Design the top half of a quadcopter's watertight hull, 2,000 a year, glued over a 4 mm lip that stands 1.2 mm inside the outline and leans in 3 degrees. From the centre at the seam, the outline stands 57 mm out between four diagonal arms, whose half widths are 21.2 mm at 70, 15.3 at 104, 20.1 at 130, 24.6 at 152 and 18.3 at 171, ending at 180. An 86 mm lid on a 180 mm radius dome, 29 mm high, seals at height 22.3 on a 79 x 3 mm sponge ring; a 72 mm board must pass through. Four latches pivot on M3 screws at radius 48, square to the dome, over 4 x 1.5 mm O-rings; at radius 155 motor plates pull up with 6.5 N on four M3 screws on a 34 mm circle, at 126 an 11.5 x 5.1 mm plug passes, and a silicone seal then closes its slot round the leads. Inside, the shell carries a 14 x 25 x 5 mm receiver, a 15.4 x 6.4 mm film aerial and, over a 2.5 mm hole in the deck, a 10 mm breather patch. Moulds have no slides.

Seal, latches and motors all need accurate seats in one skin, so I mould it in ABS with 1.5 mm walls.

The hatch opening is 76 mm, which gives the board 2 mm all round. Outside it runs a gutter 2.2 mm below the lid's face, so the 3 mm sponge is squeezed by 27 %. The coaming between them ends 0.2 mm under the lid and stops it from crushing the seal.

The latch screws lean by 15.5 degrees, which a straight pull can't release. Their bosses therefore stand upright, and the holes are drilled at the lean afterwards. The bosses are moulded solid, 8.4 mm thick against walls of 1.5 mm, so the skin over them sinks. In a moulded seat, 0.1 mm of sink could take over a quarter of the O-ring's 0.35 mm squeeze. The seats are therefore left out of the mould and milled in the set-up that drills the holes, straight-sided, 7.4 mm wide and 0.95 mm below the dome's nominal surface. A shallow dip may stay in the dome round each seat, where nothing seals. Under each flat motor seat, four bosses 7.7 mm deep take heat-set inserts, with crossed ribs between them. The plug's slot is 12.2 x 6 mm.

At the seam a 1 mm skirt covers the lower lip, with 0.2 mm for glue. The mould is fed through a diaphragm across the hatch, which is routed out.

The part in build123d (millimetres):

```python
"""Upper shell."""

import functools
import math
from build123d import *

MOTOR_R = 155  # hull centre to each rotor axis
ARMS = (45, 135, 225, 315)  # front right, front left, rear left, rear right
WAIST = 57  # centre to the hollow between two arms
TIP = 180  # centre to the end of an arm
ARM_EDGE = [(70, 21.2), (104, 15.3), (130, 20.1), (152, 24.6), (171, 18.3)]  # along the arm, half width
UPPER_SHOULDER = (10, 11, 11, 9.5, 6, 4.8, 5)  # width of the rounded edge at the waist, each of those places and the tip
LOWER_SHOULDER = (12, 11.5, 11, 12, 13, 13, 13)
SHOULDER_CURVE = [(0, 0), (0.02, 0.45), (0.06, 0.9), (0.55, 0.97), (1, 1)]  # in and up, as parts of the shoulder's width and height
DECK = 12  # flat top of the arms
CROWN = 29  # top of the dome
DOME_RADIUS = 180
DOME_KNEE = 59  # where the dome turns into the hollow that runs out on the arms
BELLY = 36
BELLY_FLAT = 45
BELLY_RADIUS = 150
BELLY_KNEE = 93
POD = 18  # depth under the motors
WALL = 1.5
CORNER = WALL / 2  # radius inside the corners of the hatch's well
RIM = 2.4  # wall at the seam
SKIRT = 1  # the upper shell's share of the lap
LAP = 4  # height of the lower shell's lip
GLUE_GAP = 0.2  # takes up a tenth of a per cent of difference in the two shells' shrinkage
RIB = 0.9  # at its edge
RIB_DRAFT = 0.5
DRAFT = 1
DECK_RIBS = (80, 104)  # along the arm
DECK_RIB_Z = 7.5
LID_D = 86
LID_GAP = 0.3
LID_PROUD = 0.2  # lid and latches stand this far over the dome, so that the latches swing clear of it
LID_Z = 22.3  # the lid's sealing face
OPENING_D = 76
SEAL_BORE = 79
SEAL_GAP = 2.2
COAMING_GAP = 0.2  # under the lid; the coaming is its stop, and the edge that it tips over when its rim is pressed
LEDGE_Z = LID_Z - SEAL_GAP
LATCH_R = 48
LATCH_TILT = math.degrees(math.asin(LATCH_R / DOME_RADIUS))  # square to the dome
LATCH_BOSS_D, LATCH_BOSS_IN, LATCH_BOSS_Z, LATCH_HOLE = 8.4, 1, 13, 7.2
LATCH_BOSS_ROOT = 1.5  # radius that blends the boss into the deck, and keeps the wall under the washer's seat
WASHER_GAP = 1.15
WASHER_SEAT_D = 7.4  # milled, since the skin sinks over the solid boss
INSERT_D, INSERT_L, INSERT_FLOOR = 4, 5, 1.5  # the hole that a heat-set insert M3 takes, and the room under it
PLATE_CIRCLE = 34
BOSS_D, BOSS_H = 7.4, 7.7
SEAT_RIB_H = 6
ENTRY_R = 126  # hull centre to the wire seal
ENTRY_SLOT, ENTRY_CORNER = (12.2, 6), 2  # passes the motor's plug
DRAIN, DRAIN_DEEP = (23, 3), 0.5  # a groove under each plate empties its eye
VENT_OFF = 11
VENT_HOLE = 2.5
EDGE_BREAK = 0.3
BRACKET_Y, BRACKET_W, BRACKET_Z, BRACKET_STAYS = 46.8, 27, 5.5, 20  # a web under the deck that carries the receiver
AERIAL_LAND = 22  # degrees of the ledge that stay flat for the aerial


def tan(degrees):
    return math.tan(math.radians(degrees))


def turned(points):
    """A solid of revolution about z through (radius, height) points."""
    with BuildPart() as body:
        with BuildSketch(Plane.XZ):
            Polygon(*points, align=None)
        revolve(axis=Axis.Z)
    return body.part


def peg(d, z_end, z_root, draft=DRAFT):
    """A drafted boss or core pin, d across at its free end."""
    return turned([(0, z_end), (d / 2, z_end), (d / 2 + abs(z_root - z_end) * tan(draft), z_root), (0, z_root)])


def rib(length, z_edge, z_root):
    """A drafted rib that runs along y."""
    root = RIB / 2 + abs(z_root - z_edge) * tan(RIB_DRAFT)
    with BuildPart() as web:
        with BuildSketch(Plane.XZ):
            Polygon((-RIB / 2, z_edge), (RIB / 2, z_edge), (root, z_root), (-root, z_root), align=None)
        extrude(amount=length / 2, both=True)
    return web.part


def on_arms(*places):
    """Places given along x, on all four arms."""
    return [Rot(0, 0, arm) * place for arm in ARMS for place in places]


def swell(side):
    """Dome (side 1) or belly (-1): flat radius, height, crown radius, angle at the knee, hollow radius, where it runs out, and the height there."""
    flat, top, radius, knee, level = (0, CROWN, DOME_RADIUS, DOME_KNEE, DECK) if side > 0 else (BELLY_FLAT, BELLY, BELLY_RADIUS, BELLY_KNEE, POD)
    angle = math.asin((knee - flat) / radius)
    hollow = (top - level) / (1 - math.cos(angle)) - radius
    return flat, top, radius, angle, hollow, knee + hollow * math.sin(angle), level


def height(r, side=1, wall=0):
    """How far the dome or the belly stands off the seam at radius r."""
    flat, top, radius, angle, hollow, foot, level = swell(side)
    if r <= flat + (radius - wall) * math.sin(angle):
        return top - radius + math.sqrt((radius - wall) ** 2 - max(r - flat, 0) ** 2)
    return level + hollow - math.sqrt((hollow + wall) ** 2 - max(foot - r, 0) ** 2)


def crown_arc(inner, outer, side=1, wall=0, datum=0):
    """The arc of the dome or the belly between two radii."""
    flat, top, radius = swell(side)[:3]
    first, last = sorted(side * math.degrees(math.acos((r - flat) / (radius - wall))) for r in (inner, outer))
    return CenterArc((flat, side * (top - radius) - datum), radius - wall, first, last - first, mode=Mode.PRIVATE)


@functools.cache
def stations(count=18):
    """All round the hull: a point of the outline, the way inward, and the widths of the upper and lower shoulder."""
    waist = WAIST / math.sqrt(2)
    points = [Vector(p) for p in ((waist, waist), *ARM_EDGE, (TIP, 0))]
    edge = Edge.make_spline(points, [Vector(1, -1).normalized(), Vector(0, -1)], scale=False)
    marks = [0, *(edge.param_at_point(p) for p in points[1:-1]), 1]
    widths = Edge.make_spline([Vector(m, u, w) for m, u, w in zip(marks, UPPER_SHOULDER, LOWER_SHOULDER)], [Vector(1, 0, 0)] * 2, parameters=marks, scale=False)
    curve = widths.geom_adaptor()
    half = [(edge @ (k / count), (edge % (k / count)).rotate(Axis.Z, -90), Vector(curve.Value(k / count))) for k in range(count + 1)]
    flip = lambda v: Vector(v.X, -v.Y)
    arm = [(flip(p), flip(n), w) for p, n, w in half[:-1]] + half[:0:-1]
    return [(p.rotate(Axis.Z, a), n.rotate(Axis.Z, a), w.Y, w.Z) for a in ARMS for p, n, w in arm]


def loop(points):
    """A smooth closed line through the points, with one edge for each arm."""
    count = len(points)
    each, way = count // len(ARMS), lambda k: (8 * (points[(k + 1) % count] - points[k - 1]) - (points[(k + 2) % count] - points[k - 2])) / 12
    return Wire([Edge.make_spline((points + points)[k:k + each + 1], [way(k), way((k + each) % count)], parameters=list(range(each + 1)), scale=False) for k in range(0, count, each)])


@functools.cache
def skin(side, wall=0):
    """Half of the hull as one solid; with wall, the room inside it, which runs past the seam."""
    rim, past = (RIM, LAP + 0.3 if side < 0 else 1) if wall else (0, 0)
    curve = Edge.make_bezier(*SHOULDER_CURVE)
    steps = [curve @ 0 - (curve % 0) * (0.3 if past > LAP else 0.2), *(curve @ (k / 8) for k in range(9)), curve @ 1 + (curve % 1) * 0.2]
    rings = []
    for step in steps:
        plan = [p + n * (rim + ((upper if side > 0 else lower) - rim) * step.X) for p, n, upper, lower in stations()]
        rings.append(loop([Vector(p.X, p.Y, side * step.Y * height(p.length, side, wall)) for p in plan]))
    flat, top, radius, angle, hollow, foot, level = swell(side)
    at = lambda r: (r, side * height(r, side, wall))
    knee, beyond, start = flat + (radius - wall) * math.sin(angle), TIP + 10, flat or OPENING_D / 4  # the crown itself is the lid's
    with BuildPart() as disc:
        with BuildSketch(Plane.XZ):
            with BuildLine():
                add(crown_arc(start, knee, side, wall))
                ThreePointArc(at(knee), at((knee + foot) / 2), at(foot))
                Polyline(at(foot), at(beyond), (beyond, -side * past), (0, -side * past), (0, at(start)[1]), at(start))
            make_face()
        revolve(axis=Axis.Z)
    return min(disc.solid().rotate(Axis.Z, 10).split(Shell.make_loft(rings), Keep.ALL), key=lambda s: s.bounding_box().size.X)


def lap(inset, high):
    """The plate that forms the lip, or the rebate that takes it."""
    return Solid.make_loft([loop([p + n * (inset + z * tan(3)) + Vector(0, 0, z) for p, n, _, _ in stations()]) for z in (0, high)], ruled=True)


MOTOR_PLACE = Location((MOTOR_R, 0, DECK), (0, 0, -45))  # the plate's arms lie at 45 degrees to the hull's
PLATE_HOLES = [place.position for place in PolarLocations(PLATE_CIRCLE / 2, 4).local_locations]
LATCH_PLACE = Location((LATCH_R, 0, height(LATCH_R) + LID_PROUD), (0, LATCH_TILT, 0))
ENTRY_PLACE = Location((ENTRY_R, 0, DECK), (0, 0, 90))
VENT_PLACE = Rot(0, 0, ARMS[0]) * Pos(MOTOR_R, VENT_OFF, DECK)
BAY = Rot(0, 0, 90)


@functools.cache
def upper_outside():
    """The upper skin with the hatch recess, the wire slots, the drains, the breather and the holes of the motors' inserts."""
    lid, seal, opening, coaming = LID_D / 2 + LID_GAP, SEAL_BORE / 2, OPENING_D / 2, LID_Z - COAMING_GAP
    with BuildPart() as body:
        add(skin(1))
        with BuildSketch(Plane.XZ) as recess:
            Polygon((0, LEDGE_Z - WALL), (opening, LEDGE_Z - WALL), (opening + 0.1, coaming - EDGE_BREAK), (opening + 0.1 + EDGE_BREAK, coaming), (seal - EDGE_BREAK, coaming), (seal, coaming - EDGE_BREAK),
                    (seal, LEDGE_Z), (lid, LEDGE_Z), (lid + 0.15, CROWN + 1), (0, CROWN + 1), align=None)
            fillet(recess.vertices().group_by(Axis.Y)[1], CORNER)  # both sides of the gutter's floor
        revolve(axis=Axis.Z, mode=Mode.SUBTRACT)
        with Locations(*on_arms(*(MOTOR_PLACE * Pos(p) for p in PLATE_HOLES))):
            add(peg(INSERT_D - 0.12, -INSERT_L - INSERT_FLOOR, 0, RIB_DRAFT), mode=Mode.SUBTRACT)
        with BuildSketch(*on_arms(ENTRY_PLACE)):
            RectangleRounded(*ENTRY_SLOT, ENTRY_CORNER)
        with BuildSketch(VENT_PLACE):
            Circle(VENT_HOLE / 2)
        extrude(amount=-WALL, mode=Mode.SUBTRACT)
        with BuildSketch(*on_arms(Pos(MOTOR_R, 0, DECK))):
            SlotOverall(*DRAIN)
        extrude(amount=-DRAIN_DEEP, mode=Mode.SUBTRACT)
    return body.part


def hatch_well():
    """The hatch's recess as seen from inside the hull: rounded at its foot, blended into the deck, and with a flat land for the aerial."""
    wall, under, deck = LID_D / 2 + LID_GAP + WALL, LEDGE_Z - WALL, lambda r: (r, height(r, 1, WALL))
    root, beyond = wall + (deck(wall)[1] - under) * tan(DRAFT), wall + WALL
    with BuildPart() as well:
        with BuildSketch(Plane.XZ) as section:
            with BuildLine():
                Polyline(deck(beyond), (beyond, CROWN), (0, CROWN), (0, under), (wall, under), deck(root))
                add(crown_arc(root, beyond, 1, WALL))
            make_face()
            fillet(section.vertices().sort_by_distance((wall, under))[0], CORNER + WALL)
            fillet(section.vertices().sort_by_distance(deck(root))[0], CORNER)
        revolve(axis=Axis.Z)
        with BuildSketch(BAY * Rot(0, 0, -AERIAL_LAND / 2) * Plane.XZ.location):
            Polygon((0, under), (wall, under), deck(root), align=None)
        revolve(axis=Axis.Z, revolution_arc=AERIAL_LAND)
    return well.part


@functools.cache
def upper_room():
    """The room under the upper shell, round its ledge, bosses, ribs and the receiver's bracket."""
    with BuildPart() as room:
        add(skin(1, WALL))
        with Locations(*on_arms(Pos(LATCH_R - LATCH_BOSS_IN, 0))):
            add(peg(LATCH_BOSS_D, LATCH_BOSS_Z, CROWN), mode=Mode.SUBTRACT)
        fillet(room.edges(Select.NEW).filter_by(lambda edge: edge.bounding_box().min.Z > LEDGE_Z - WALL), LATCH_BOSS_ROOT)
        add(hatch_well(), mode=Mode.SUBTRACT)
        with Locations(*on_arms(*(MOTOR_PLACE * Pos(p) for p in PLATE_HOLES))):
            add(peg(BOSS_D, -BOSS_H, 0), mode=Mode.SUBTRACT)
        for turn in (0, 90):
            with Locations(*on_arms(MOTOR_PLACE * Rot(0, 0, turn))):
                add(rib(WAIST, -SEAT_RIB_H, 0), mode=Mode.SUBTRACT)
        with Locations(*on_arms(*(Pos(r, 0) for r in DECK_RIBS))):
            add(rib(WAIST, DECK_RIB_Z, LID_Z), mode=Mode.SUBTRACT)
        with Locations(BAY * Location((0, BRACKET_Y), 90)):
            add(rib(BRACKET_W, BRACKET_Z, CROWN), mode=Mode.SUBTRACT)
        with Locations(*(BAY * Pos(side * BRACKET_STAYS / 2, (BRACKET_Y + WAIST) / 2) for side in (1, -1))):
            add(rib(WAIST - BRACKET_Y, BRACKET_Z, CROWN), mode=Mode.SUBTRACT)
        add(lap(SKIRT, LAP + GLUE_GAP))
    return room.part


with BuildPart() as shell:
    add(upper_outside())
    add(upper_room(), mode=Mode.SUBTRACT)
    with Locations(*on_arms(LATCH_PLACE)):
        add(turned([(0, 0), (WASHER_SEAT_D / 2, 0), (WASHER_SEAT_D / 2, -WASHER_GAP), (INSERT_D / 2, -WASHER_GAP), (INSERT_D / 2, -LATCH_HOLE),
                    (0, -LATCH_HOLE - INSERT_D / 2 / tan(59))]), mode=Mode.SUBTRACT)  # milled for the washer and drilled for the insert in one set-up

result = shell.part
```
